In a motor's holding brake, springs push this part against a friction disc; a magnet pulls it back to free the shaft. It moves along the shaft but must not turn.

- Magnet: ring-shaped poles, 18 to 26 mm and 36 to 48.5 mm across.
- Springs: six of 19.5 N on a radius of 21 mm, from the magnet's side.
- Friction disc: touches on a ring from 30 to 36 mm across, and puts up to 0.8 N m on this part.
- Guides: three fixed steel sleeves, 5 mm across, on a radius of 21 mm, 120° apart and midway between springs. They are 7 mm long and span the distance from the magnet to the far side of the disc, which is 4.55 mm thick.
- Stroke 0.15 mm, within 0.05 mm.
- A circlip 16.5 mm across turns with the shaft inside it.
- The housing's wall is 24.7 mm from the axis.
- 50,000 are needed each year.

It has to carry magnetic flux and lie flat within hundredths, so I stamp a ring from DC01, a soft steel, and grind both faces. Phosphate protects it.

The thickness follows from the stroke: 7 − 4.55 − 0.15 = 2.3 mm. Grinding is what holds that; stamped strip alone would vary too much for a gap of 0.15 mm.

The ring is 48 mm outside, which covers the inner pole and nearly all of the outer one, and clears the housing by 0.7 mm. Its 18 mm bore clears the turning circlip by 0.75 mm a side.

Three notches, 5.15 mm wide and open to the rim, slide on the sleeves. Each takes 800 / 21 / 3 = 13 N. The play of 0.075 mm a side keeps the ring free to move and lets it turn only 0.2° each way. The notches end 18.4 mm from the axis, just outside the disc's rim, so the friction face stays whole.

The model, in FreeCAD:

```python
"""Brake armature."""

from math import cos, radians, sin

import FreeCAD as App
import Part
from FreeCAD import Vector

INNER_SCREW_R = 21  # radius on which the guide sleeves stand
BRAKE_D = 48
BRAKE_BORE = 18
ARMATURE_T = 2.3
ARMATURE_NOTCH = 5.15


def turned_by(corner, angle):
    x, y, a = corner[0], corner[1], radians(angle)
    return (x * cos(a) - y * sin(a), x * sin(a) + y * cos(a))


def around(corners, count, start=0):
    return [turned_by(c, start + k * 360 / count) for k in range(count) for c in corners]


def ring(outside, bore, thickness):
    disc = Part.makeCylinder(outside / 2, thickness)
    return disc.cut(Part.makeCylinder(bore / 2, thickness))


def notch(x, y, width, thickness):
    """Round-ended slot from (x, y) outwards, open at the rim."""
    inner = Vector(x, y, 0)
    outer = inner * 1.4
    along = Vector(x, y, 0).normalize() * (width / 2)
    side = Vector(-along.y, along.x, 0)
    outline = Part.Wire([
        Part.LineSegment(outer + side, inner + side).toShape(),
        Part.Arc(inner + side, inner - along, inner - side).toShape(),
        Part.LineSegment(inner - side, outer - side).toShape(),
        Part.LineSegment(outer - side, outer + side).toShape(),
    ])
    return Part.Face(outline).extrude(Vector(0, 0, thickness))


SLEEVES = around([(INNER_SCREW_R, 0)], 3, 30)
outside = BRAKE_D
bore = BRAKE_BORE
thickness = ARMATURE_T
notches = SLEEVES
width = ARMATURE_NOTCH

# turned so that the seam of the rim falls in a notch
plate = ring(outside, bore, thickness).rotated(Vector(0, 0, 0), Vector(0, 0, 1), 30)
for x, y in notches:
    plate = plate.cut(notch(x, y, width, thickness))

result = plate.removeSplitter()
Part.show(result)
```
